- Sits under the miniature rail of a robot gripper, so that rail and jaws can be built up on the bench and dropped into a plastic crossbar.
- Datum: the rail's middle, x along it.
- Rail: 150 mm long, 9 mm wide, with eight counterbored M3 holes at x ±10, ±30, ±50 and ±70. There is 3 mm of rail under each head.
- Crossbar: a pocket of 150.4 x 10.8 mm that supports only the last 9 mm at each end. M3 brass inserts, 6 mm deep, lie at x ±70.
- Before the ends are tightened, the slide must float a little sideways, to centre on the gripper's pinion.
- Each of two carriages can tilt the rail lengthwise with 2.5 N m.
- Needed: 200 a year, for dry indoor use.

The crossbar is open in the middle, so the rail's inner screws have nothing there to hold in. A flat metal bar gives them threads. It is a plain outline, so I cut it by laser from 5052 sheet, then drill and tap it.

The bar is 150 mm long like the rail and 10 mm wide. That leaves 0.4 mm a side in the pocket, more than the 0.2 mm a side that the end screws have in their holes, so those holes set the float for centring.

The six inner holes are tapped M3. The thickness of 3.42 mm suits an M3x6 screw: it uses 3 mm in the rail and 3 mm in the bar, and doesn't come out below. The two end holes are 3.4 mm clear. There an M3x12 screw goes through rail and bar and 5.6 mm into the insert.

Stiffness comes mostly from the steel rail, so the bar needn't be thicker.

The part in build123d (millimetres):

```python
"""Rail bar."""

from collections import namedtuple
from build123d import *

RIGHT = (1, 0, 0)
DOWN = (0, 0, -1)
UP = (0, 0, 1)
PLUS_Y = (0, 1, 0)
PLATE_T = 3.42
PITCH = {2: 0.4, 2.5: 0.45, 3: 0.5, 4: 0.7, 6: 1}
CLEAR = {2: 2.4, 2.5: 2.9, 3: 3.4, 4: 4.5, 6: 6.6}
RAIL_BAR = (150, 10, PLATE_T)
RAIL_PITCH = 20
RAIL_COUNT = 8


def place(at, out=UP, x=None):
    return Location(Plane(origin=at, z_dir=out, x_dir=x))


def outline(points, radius=0):
    """A polygon as a sketch; radius rounds all corners, or each by its own value."""
    radii = radius if isinstance(radius, (list, tuple)) else [radius] * len(points)
    with BuildSketch() as sketch:
        with BuildLine():
            Polyline(*points, close=True)
        make_face()
        for point, r in zip(points, radii):
            if r:
                fillet(sketch.vertices().sort_by_distance((*point, 0))[0], r)
    return sketch.sketch


def prism(sketch, axis, low, high, mode=Mode.ADD):
    """Extrudes along X (a sketch in y, z), Y (x, z) or Z (x, y)."""
    plane, way = {"X": (Plane.YZ.offset(low), RIGHT), "Y": (Plane.XZ.offset(-low), PLUS_Y), "Z": (Plane.XY.offset(low), UP)}[axis]
    extrude(plane * sketch, amount=high - low, dir=way, mode=mode)


def turned(profile, mode=Mode.ADD):
    revolve(Plane.XZ * outline(profile), Axis.Z, mode=mode)


Holes = namedtuple("Holes", "points along d depth thread blind sink ream", defaults=(False, False, 0, False))


def drill_depth(holes):
    return holes.depth + (0 if not holes.blind else 3 * PITCH[holes.d] if holes.thread else 1 if holes.ream else 0)


def core_d(holes):
    return round(holes.d - PITCH[holes.d], 2) if holes.thread else round(holes.d - 0.2, 1) if holes.ream else round(holes.d, 2)


def drill(*groups):
    for holes in groups:
        r = holes.d / 2
        profile = [(0, 0), *([(holes.sink / 2, 0), (r, holes.sink / 2 - r)] if holes.sink else [(r, 0)]), (r, holes.depth)]
        if holes.blind:
            core, end = core_d(holes) / 2, drill_depth(holes)
            profile += [(core, holes.depth), (core, end)] * (core < r) + [(0, end + 0.6 * core)]
        else:
            profile += [(0, holes.depth)]
        with BuildPart(mode=Mode.PRIVATE) as tool:
            turned(profile)
        with Locations([place(p, holes.along) for p in holes.points]):
            add(tool.part, mode=Mode.SUBTRACT)


def at_z(points, z):
    return [(x, y, z) for x, y in points]


RAIL_POINTS = [((k - (RAIL_COUNT - 1) / 2) * RAIL_PITCH, 0) for k in range(RAIL_COUNT)]
RAIL_SCREWS, RAIL_ENDS = RAIL_POINTS[1:-1], [RAIL_POINTS[0], RAIL_POINTS[-1]]  # the end screws go on into the crossbar
RAIL_BAR_HOLES = [Holes(at_z(RAIL_SCREWS, RAIL_BAR[2]), DOWN, 3, RAIL_BAR[2], thread=True), Holes(at_z(RAIL_ENDS, RAIL_BAR[2]), DOWN, CLEAR[3], RAIL_BAR[2])]


def rail_bar_sketch():
    with BuildSketch() as bar:
        RectangleRounded(*RAIL_BAR[:2], 1)
    return bar.sketch


sketch = rail_bar_sketch()
thickness = PLATE_T
holes = RAIL_BAR_HOLES

with BuildPart() as plate:
    prism(sketch, "Z", 0, thickness)
    drill(*holes)

result = plate.part
```
